- Sets the play between a shear's blade beam and one of its bronze gibs, and then holds the gib rigidly.
- Datum: the floor of a round recess in the gib's back, 18 mm across and 2 mm deep. Distances run away from the gib.
- The guide bar lies from 4 to 24 mm and has an M20 x 1.5 thread. An M20 x 1.5 lock nut, 10 mm high, bears on its far side.
- An M10 screw, 50 mm under its head, runs through the adjuster and pulls the gib against it. The gib has 11 mm of thread there, and the screw must not reach the sliding face.
- The nut is fitted from the far end, with the adjuster already in the bar.
- Load: the upper gib takes an estimated 17 kN on two adjusters, 8.5 kN each.
- Play must be set to within 0.03 mm: the beam runs with 0.1 mm in all between its gibs, and the blades pass only 0.25 mm apart.
- 360 a year.

**A hollow screw** lets push and pull share one axis: its M20 x 1.5 thread pushes the gib, and the M10 screw in its 11 mm bore pulls the gib back against it. No spring is needed, and no play is left between the two.

- **Length 40 mm:** 4 to the bar, 20 in it, 10 for the nut and 6 for the spanner. The 50 mm screw then enters the gib by 10 of its 11 mm.
- **Nose 17.8 mm, 4 mm long:** it passes through the bar's thread and centres in the 18 mm recess. At its tip 8500 N / 137 mm² = 62 N/mm² presses on the bronze, before the screw's own pull. At the 49 N m usual for an M10 screw of class 8.8, that pull would be 49 / (0.2 × 0.01) = 24 500 N and add 179 N/mm², while the bronze yields at about 140. The screw only has to hold the gib, so it is tightened to 10 N m and no more: 5000 N, or 36 N/mm², which makes 98 N/mm² in all.
- **Hexagon 17 mm:** it is milled on the threaded end and measures 19.6 mm over its corners, so the lock nut still runs on over it. One flat is 1.5 / 6 = 0.25 mm of travel, as much as the whole blade gap, so play is set by a tenth of a flat: 6° moves the gib by 0.025 mm, and the lock nut holds the adjuster at any angle. Play is measured again once the nut is tight.

Turned from C45, which is harder than mild steel under spanner and thread, and zinc plated.

The model, in build123d:

```python
"""Rear adjuster."""

from math import radians, sin, tan
from build123d import *

CUT = Mode.SUBTRACT
CLEAR = {4: 4.5, 5: 5.5, 6: 6.6, 8: 9, 10: 11, 12: 13.5, 16: 17.5}  # ISO 273 clearance holes
RUN_FIT = 0.1
ADJUSTER_D = 20
ADJUSTER_HEX = (17, 6)
REAR_ADJUSTER_L = 40
ADJUSTER_NOSE = (18, 4)


def outline(points):
    """A face from corners (u, v) or (u, v, radius)."""
    spots, ends, edges = [Vector(*p[:2]) for p in points], [], []
    for k, (point, spot) in enumerate(zip(points, spots)):
        radius = point[2] if len(point) > 2 else 0
        back, on = (spots[k - 1] - spot).normalized(), (spots[(k + 1) % len(spots)] - spot).normalized()
        half = radians(back.get_angle(on)) / 2
        ends.append((spot + back * radius / tan(half), spot + on * radius / tan(half)))
        if radius:
            edges.append(Edge.make_three_point_arc(ends[k][0], spot + (back + on).normalized() * (radius / sin(half) - radius), ends[k][1]))
    edges += [Edge.make_line(ends[k - 1][1], ends[k][0]) for k in range(len(ends))]
    return Face(Wire(edges))


def turned(points, mode=Mode.ADD):
    """Revolves a half section drawn in (r, z) about z."""
    revolve(Plane.XZ * outline(points), Axis.Z, mode=mode)


length = REAR_ADJUSTER_L

with BuildPart() as sleeve:
    (nose, nose_l), (flats, hex_l), r, hole = ADJUSTER_NOSE, ADJUSTER_HEX, ADJUSTER_D / 2, CLEAR[10] / 2
    tip = (nose - 2 * RUN_FIT) / 2
    turned([(hole, 0), (tip - 0.3, 0), (tip, 0.3), (tip, nose_l), (r, nose_l + r - tip), (r, length - 1.5), (r - 1.5, length), (hole, length)])
    with BuildSketch(Plane.XY.offset(length)):
        Circle(ADJUSTER_D)
        RegularPolygon(flats / 2, 6, major_radius=False, mode=CUT)
    extrude(amount=-hex_l, mode=CUT)

result = sleeve.part
```
